This piece joins a syringe plunger, which ends in a 6 mm ball on a 3 mm rod, to a carriage that drives it up and down with 60 N, or about 400 N if the motor stalls; users release the ball by hand to change the syringe. Behind the plunger axis, in mm, a 6 thick plate begins at 11 with an upright slot 7 wide, and the carriage begins at 17.5, its top 4 above the ball's centre, with M3 screws coming up through it at 22.5 and 30.5. The top of the piece over the carriage is the drive's upper stop, 10 above the carriage; the syringe ends 14.5 above the ball's centre at the top of the stroke, and a guard lies 11 below it at the bottom. Saline may drip on it; 500 a year.

Drips and a thread that is often undone point to stainless steel: 303, milled, tumbled and passivated.

The ball drops into a 6.1 bore and sits on its flat floor, which takes the push. An M4 thumbscrew from the front bears on the ball and holds it for the lighter pull. The body is 16 x 14 x 24, just inside the room between syringe and guard.

An arm 6 wide and 10 high passes the slot with 0.5 on each side. At stall the moment at the first screw is at most 400 x 22.5 = 9,000 Nmm. On a section halved by its M3 hole (50 mm³) that is 180 MPa, below the steel's yield of some 240. The 3.5 fillets at the arm's root end 0.5 short of the plate.

CAD program (FreeCAD, mm):

```python
"""Capture block. The origin is on the plunger axis at the block's top, 14 above the ball's centre; +Y points back to the carriage.

ARM_SCREWS and ARM_END are measured from the back of the plate, 17 behind the axis.
"""

import math
import FreeCAD as App
import Part
from FreeCAD import Vector

PLATE_T = 6
ARM_W = 6
ARM_H = 10
ARM_END = 17
ARM_SCREWS = (5.5, 13.5)
CAPTURE, CAPTURE_FILLET, BALL_D, BALL_DEPTH = (16, 14, 24), 3.5, 6, 14
FAR_ROW = 11
SYRINGE_Y = -PLATE_T - FAR_ROW

SCREW_D = 3
THUMB_D, THUMB_DEPTH = 4, 6

block = Part.makeBox(*CAPTURE, Vector(-CAPTURE[0] / 2, -CAPTURE[1] / 2, -CAPTURE[2]))
front_uprights = [e for e in block.Edges if e.BoundBox.ZLength > 1 and e.BoundBox.YMax < 0]
block = block.makeFillet(1, front_uprights)

# The arm, flared into the back of the block
back = CAPTURE[1] / 2
side = ARM_W / 2
root = side + CAPTURE_FILLET
tip = ARM_END - SYRINGE_Y
bulge = CAPTURE_FILLET * (1 - math.sqrt(0.5))
root_l, root_r = Vector(-root, back, 0), Vector(root, back, 0)
side_l, side_r = Vector(-side, back + CAPTURE_FILLET, 0), Vector(side, back + CAPTURE_FILLET, 0)
tip_l, tip_r = Vector(-side, tip, 0), Vector(side, tip, 0)
outline = [
    Part.LineSegment(root_l, root_r),
    Part.Arc(root_r, Vector(side + bulge, back + bulge, 0), side_r),
    Part.LineSegment(side_r, tip_r),
    Part.LineSegment(tip_r, tip_l),
    Part.LineSegment(tip_l, side_l),
    Part.Arc(side_l, Vector(-side - bulge, back + bulge, 0), root_l),
]
arm = Part.Face(Part.Wire([g.toShape() for g in outline])).extrude(Vector(0, 0, -ARM_H))

down = Vector(0, 0, -1)
ball_bore = Part.makeCylinder((BALL_D + 0.1) / 2, BALL_DEPTH + BALL_D / 2, Vector(0, 0, 0), down)
arm_holes = [
    Part.makeCylinder(SCREW_D / 2, ARM_H + 1, Vector(0, y - SYRINGE_Y, 0), down)
    for y in ARM_SCREWS
]
# The thumb screw's hole opens into the ball bore
thumb_hole = Part.makeCylinder(
    THUMB_D / 2, THUMB_DEPTH, Vector(0, -CAPTURE[1] / 2, -BALL_DEPTH), Vector(0, 1, 0)
)

result = block.fuse(arm).removeSplitter()
for hole in [ball_bore, *arm_holes, thumb_hole]:
    result = result.cut(hole)
Part.show(result)
```
